Needed: the pinion that drives the output wheel of a micro servo, 30,000 a year. It carries the highest torque of any pinion in the train, 58 mN·m at stall, and reverses constantly.

It turns on a fixed, hardened 1 mm h6 pin between two thrust faces 5.16 mm apart. Measured up from the lower face, the output wheel's teeth stand from 0.23 to 3.23 mm. That wheel is hardened steel with 23 teeth, module 0.3, profile shift −0.6, 4.5 mm away; the ratio is 7:23.

The pinion is itself turned by a steel wheel, 1.4 mm wide with a plain 2.37 mm bore, which must sit at its upper end and never slip. At assembly the pinion, with its wheel already on, is laid sideways into mesh with the output wheel, and the two are lowered together, the pinion onto its pin. Grease is the only lubricant.

The tooth force is 58 mN·m over a pitch radius of 1.05 mm, or 55 N, on seven small teeth. That calls for hardened steel: 420 stainless, turned, reamed and hobbed soft, then hardened. A profile shift of +0.6 keeps so few teeth clear of undercut and makes them stouter.

The part is 5 mm long, which leaves 0.16 mm of end play. The full-size teeth take up 3.6 mm from the lower end, chamfer included, and reach past both edges of the output wheel.

Over the top 1.4 mm the same teeth are cut down to 2.4 mm across. They press 0.03 mm tight into the wheel's bore and bite into it, and the full teeth below form the shoulder.

The bore is 1.02 mm for a greased running fit; 0.35 mm of steel remains between it and the tooth roots. The lower end has a 0.15 mm mouth to find the pin and a 0.2 mm chamfer that takes the sharp corners off the teeth.

The part in build123d (millimetres):

```python
"""Fourth pinion, drawn upside down: its upper end, which carries the wheel, lies on Z = 0 and its lower end on Z = 5."""

import math
from build123d import *

MESHES = [(0.15, 11, 35), (0.3, 7, 22), (0.3, 7, 22), (0.3, 7, 22), (0.3, 7, 23)]
SHIFTS = [0.2, 0.6, 0.6, 0.6, 0.6]  # pinions are shifted out, clear of undercut, and wheels in
PINION_ADDENDA = [1.1, 0.82, 0.82, 0.82, 0.82]
DEDENDA = [1.4, 1.25, 1.25, 1.25, 1.25]
CENTRES = [module * (pinion + wheel) / 2 for module, pinion, wheel in MESHES]
PINION_R = [module * (pinion / 2 + addendum + shift) for (module, pinion, _), addendum, shift in zip(MESHES, PINION_ADDENDA, SHIFTS)]
A_X = CENTRES[4]  # pin of the fourth gear
B_X = A_X + CENTRES[3]  # pin of the first and third gears
C_X = B_X + CENTRES[2]  # pin of the second gear
GEARS = [(B_X, 0.15, 2.9, 0.8), (C_X, 2.25, 6.25, 0.6), (B_X, 6.15, 3.2, 1), (A_X, 4.7, -0.3, 1.4)]
TOOTH_END_H = 0.2  # height of the chamfer on the ends of the full teeth
WHEEL_SEAT_D = 2.4
WHEEL_LEAD_IN = 0.1
PINS = {A_X: 1, B_X: 0.8, C_X: 0.8}  # diameters
PIN_PLAY = 0.02
PIN_LEAD_IN = 0.15
LEAD_IN = 0.3
UP = (Align.CENTER, Align.CENTER, Align.MIN)


def polar(radius, degrees):
    return radius * math.cos(math.radians(degrees)), radius * math.sin(math.radians(degrees))


def teeth(module, count, shift, root, tip, backlash=0):
    """A 20 degree involute gear with one tooth on +X and fully round roots."""
    pressure = math.radians(20)
    pitch = module * count / 2
    base = pitch * math.cos(pressure)
    thickness = module * (math.pi / 2 + 2 * shift * math.tan(pressure)) - backlash
    foot, step = max(root + module / 5, base), 360 / count

    def half(radius):
        angle = math.acos(min(base / radius, 1))
        return math.degrees(thickness / (2 * pitch) + math.tan(pressure) - pressure - math.tan(angle) + angle)

    # A flank that starts on the base circle bends sharply there, and takes two arcs
    arcs = [[foot + share * (tip - foot) for share in shares] for shares in ([(0, 0.1, 0.3), (0.3, 0.65, 1)] if foot == base else [(0, 0.5, 1)])]
    with BuildSketch() as outline:
        with BuildLine():
            for a in (k * step for k in range(count)):
                for radii in arcs:
                    ThreePointArc(*(polar(r, a - half(r)) for r in radii))
                    ThreePointArc(*(polar(r, a + half(r)) for r in radii))
                Line(polar(tip, a - half(tip)), polar(tip, a + half(tip)))
                ThreePointArc(polar(foot, a + half(foot)), polar(root, a + step / 2), polar(foot, a + step - half(foot)))
        make_face()
    return outline.sketch


def pinion(mesh):
    module, count, _ = MESHES[mesh]
    return teeth(module, count, SHIFTS[mesh], module * (count / 2 + SHIFTS[mesh] - DEDENDA[mesh]), PINION_R[mesh])


def seat(d, places, mouth, floor, lead_in=LEAD_IN):
    """Round seats from Z = mouth to Z = floor, each with a lead-in."""
    for x, y in places:
        with Locations(Pos(x, y, mouth) * Rot(180 * (floor < mouth), 0, 0)):
            Cylinder(d / 2, abs(floor - mouth), align=UP, mode=Mode.SUBTRACT)
            Cone(d / 2 + lead_in, d / 2, lead_in, align=UP, mode=Mode.SUBTRACT)


def pinion_length(stage):
    _, back, end, _ = GEARS[stage]
    return abs(end - back)


def bore_mouth(stage):
    """Z of the end of a compound gear that meets its pin first, and of the other end."""
    _, back, end, _ = GEARS[stage]
    return (0, end - back) if end > back else (back - end, 0)


def pinion_outline(stage):
    """(radius, Z) along a pinion's blank: the wheel's seat, the shoulder, the tips, and the chamfer at their end."""
    seat_r, tip_r, width, length = WHEEL_SEAT_D / 2, PINION_R[stage + 1], GEARS[stage][3], pinion_length(stage)
    return [(seat_r - WHEEL_LEAD_IN, 0), (seat_r, WHEEL_LEAD_IN), (seat_r, width), (tip_r, width), (tip_r, length - TOOTH_END_H), (tip_r - TOOTH_END_H, length)]


stage = 3
play = PIN_PLAY

length = pinion_length(stage)
with BuildPart() as gear:
    with BuildSketch(Plane.XZ):
        Polygon((0, 0), *pinion_outline(stage), (0, length), align=None)
    revolve(axis=Axis.Z)
    extrude(pinion(stage + 1), amount=length, mode=Mode.INTERSECT)
    seat(PINS[GEARS[stage][0]] + play, [(0, 0)], *bore_mouth(stage), PIN_LEAD_IN)

result = gear.part
```
